The moving jaw of a pair of locking pliers swings on this pivot, which must never work loose or pinch the jaw. Taking the jaw's middle plane as datum, the jaw is 6.2 mm thick and the handle's two walls, each 2.5 mm, have their outer faces at ±5.8 mm; all three have 7 mm holes in line. The proof load puts 24 kN across the pivot, the tool may be at most 20 mm thick, and it works in damp and grit; one goes in each of 200,000 tools a year.

A bolt and nut could loosen as the jaw swings, so the pivot is a rivet. It is cold headed from bolt steel 23MnB4. The shank is hardened and the whole is nickel plated. The tail stays soft enough to form the second head.

The shank is 6.85 mm, which leaves 0.15 mm of play in the 7 mm holes. Double shear at the proof load is 24,100 / (2 × 36.9) = 327 MPa. Bending between the walls is the harder case: I expect the skin to be near yield, so this wants a test.

The grip is 11.6 mm, exactly over the walls. The second head is spun to a stop there, so the walls aren't squeezed onto the jaw. Both heads are low domes, 8.2 mm across and 2.2 mm high. They bring the tool to 16 mm and leave no edge to snag.

CAD program (CadQuery, mm):

```python
"""Jaw rivet."""

import math

import cadquery as cq

FIXED_SHEET = 2.5
INSIDE_W = 6.6
FIXED_W = INSIDE_W + 2 * FIXED_SHEET
JAW_RIVET = (6.85, 7, 8.2, 2.2)


def rivet_section(size, grip, tight=False):
    """Half the section of a rivet, from its middle to one head. A tight rivet has swollen to fill its holes."""
    shank, hole, head_d, head_h = size
    r = (hole if tight else shank) / 2
    top = grip / 2 + head_h
    dome_r = ((head_d / 2) ** 2 + head_h**2) / (2 * head_h)
    a = math.asin(head_d / 2 / dome_r) / 2
    return (
        cq.Workplane("XZ")
        .polyline([(0, 0), (r, 0), (r, grip / 2), (head_d / 2, grip / 2)])
        .threePointArc((dome_r * math.sin(a), top - dome_r * (1 - math.cos(a))), (0, top))
        .close()
    )


size = JAW_RIVET
grip = FIXED_W
tight = False

rivet = (
    rivet_section(size, grip, tight)
    .revolve(360, (0, 0, 0), (0, 1, 0))
    .mirror("XY", union=True)
)

result = rivet
```
